- Joins a stepping motor's shaft to a lead screw. Any runout between them shows up as an error at the slide.
- Datum: upper end, mm downward.
- From above: motor shaft 5 across, reaching 7.85 in, with a flat 2 from its axis that faces the front.
- From below: lead screw's plain end, 4.99 across, reaching 8 in, with two flats 2 from its axis, centred 12 down, 45° either side of the front.
- Upper end bears on a 12 mm thrust bearing's ring, 27 N in use, 370 N in a stall.
- Lower end, 16 down, is the stop for a block with a 6 mm hole: 370 N in a stall.
- Torque: 0.18 N m.
- Round it: a 16 mm opening. A plate hides the top 2.9; keys can only reach in from the front below that.
- 60 a year.

True running comes first, so one 5 mm bore is reamed right through for both shafts. I turn the coupling from 6061-T6, 14 across in the 16 opening and 16 long, then cross drill, tap and anodise it. The bore is reamed last, after anodising: cross drilling leaves burrs in it, and a film 10 µm thick would narrow it by up to 0.01, all the play that the lead screw has.

Set screws bear on the flats and carry the torque; their grip also holds the lead screw endwise, which is to be tested at 370 N. All three press from the front, so both shafts lie against the same side of the bore and stay in line. Two M4 screws, 12 down and 90° apart, hold the lead screw. One M3, 4.5 down, holds the motor shaft; its centre lies 1.6 below the plate, where the key reaches it. M4 x 5 screws end flush: 2 + 5 = 7, the coupling's radius.

The lower end meets the block on a ring from 6 to 13.2 across, a little over 100 mm², so a stall gives under 4 MPa. Both mouths are chamfered 0.4 to lead the shafts in. A shallow recess, 0.9 deep, lies between the two lower screws.

The part in FreeCAD (millimetres):

```python
"""Coupling. Heights count up from its lower end, 16 below the brief's datum; the front is at -Y."""

import math

import FreeCAD as App
import Part
from FreeCAD import Vector

M3 = 3
M4 = 4
EDGE = 0.4
SHAFT_D = 5
COUPLING_D = 14
COUPLING_L = 16
GRUBS = [(-45, 4, M4), (-135, 4, M4), (-90, 11.5, M3)]
NOTCH_W, NOTCH_L, NOTCH_DEEP, NOTCH_R = 4.5, 6, 0.9, 2.2  # arched recess between the lower set screws


def radial(angle):
    a = math.radians(angle)
    return Vector(math.cos(a), math.sin(a), 0)


coupling = Part.makeCylinder(COUPLING_D / 2, COUPLING_L)
coupling = coupling.cut(Part.makeCylinder(SHAFT_D / 2, COUPLING_L))
coupling = coupling.makeChamfer(EDGE, [e for e in coupling.Edges if isinstance(e.Curve, Part.Circle)])

for a, h, d in GRUBS:
    coupling = coupling.cut(Part.makeCylinder(d / 2, COUPLING_D, Vector(0, 0, h), radial(a)))

notch = Part.makeBox(NOTCH_W, NOTCH_DEEP, 2 * NOTCH_L, Vector(-NOTCH_W / 2, -COUPLING_D / 2, -NOTCH_L))
notch = notch.makeFillet(NOTCH_R, [e for e in notch.Edges if abs(e.Length - NOTCH_DEEP) < 1e-6])
coupling = coupling.cut(notch)

result = coupling
Part.show(result)
```
